Needed four times a year, this bush leads air out of a plastic bottle through its screw cap, on a soccer robot filled to 8 bar and relieved at 9 bar. Measured from the cap's outer face, the cap has a 16.2 mm hole through an end wall 5.75 mm thick, and behind it a threaded bore whose crests leave 25.4 mm free; there the cap must press the bush against a flat rubber seal, 20 mm inside and 27 mm outside, on the bottle's mouth. A G1/8 fitting with a stud 6 mm long screws in from outside, and must be tightened and removed without turning the cap or straining the bottle.

A G1/8 thread cut straight into a plastic cap would creep and strip, so the bush is brass, which turns and threads cleanly.

The 16 mm body passes through the cap's hole with 0.2 mm of play, so the cap can turn while the bush stands still and doesn't scrub the seal. Behind the wall a flange 2 mm thick takes the thrust. It is 24.8 mm across, so it still goes in past the 25.4 mm thread. At 9 bar the air pushes on it with about 435 N, or 4 MPa of shear round the body. Its sealing face is turned last.

Outside the cap a nose 5 mm long has two flats 14 mm apart. A spanner there holds the bush against the fitting's torque and keeps it off the bottle. The thread runs right through and leaves about 2 mm of wall under the flats.

The model, in FreeCAD:

```python
"""Cap bush. Tapped G1/8. A spanner holds it by the flats on its nose while the fitting is tightened."""

import FreeCAD as App
import Part
from FreeCAD import Vector

G18 = 9.73
TANK_CAP_END = 5.75
CAP_BUSH_D = 16
CAP_BUSH_FLANGE_D = 24.8
CAP_BUSH_FLANGE = 2
CAP_BUSH_NOSE, CAP_BUSH_FLATS = 5, 14
CAP_BUSH_L = TANK_CAP_END + CAP_BUSH_FLANGE


def turned(*profile):
    """A solid of revolution about z from (radius, z) corners."""
    points = [Vector(r, 0, z) for r, z in profile]
    face = Part.Face(Part.makePolygon(points + points[:1]))
    return face.revolve(Vector(0, 0, 0), Vector(0, 0, 1), 360)


r, flange_r = CAP_BUSH_D / 2, CAP_BUSH_FLANGE_D / 2
bush = turned(
    (G18 / 2, -CAP_BUSH_NOSE),
    (r - 0.3, -CAP_BUSH_NOSE),
    (r, 0.3 - CAP_BUSH_NOSE),
    (r, TANK_CAP_END),
    (flange_r, TANK_CAP_END),
    (flange_r, CAP_BUSH_L),
    (G18 / 2, CAP_BUSH_L),
)
for side in (1, -1):
    corner = Vector(side * CAP_BUSH_FLATS - CAP_BUSH_FLATS / 2, -CAP_BUSH_D / 2, -CAP_BUSH_NOSE)
    bush = bush.cut(Part.makeBox(CAP_BUSH_FLATS, CAP_BUSH_D, CAP_BUSH_NOSE, corner))

result = bush
Part.show(result)
```
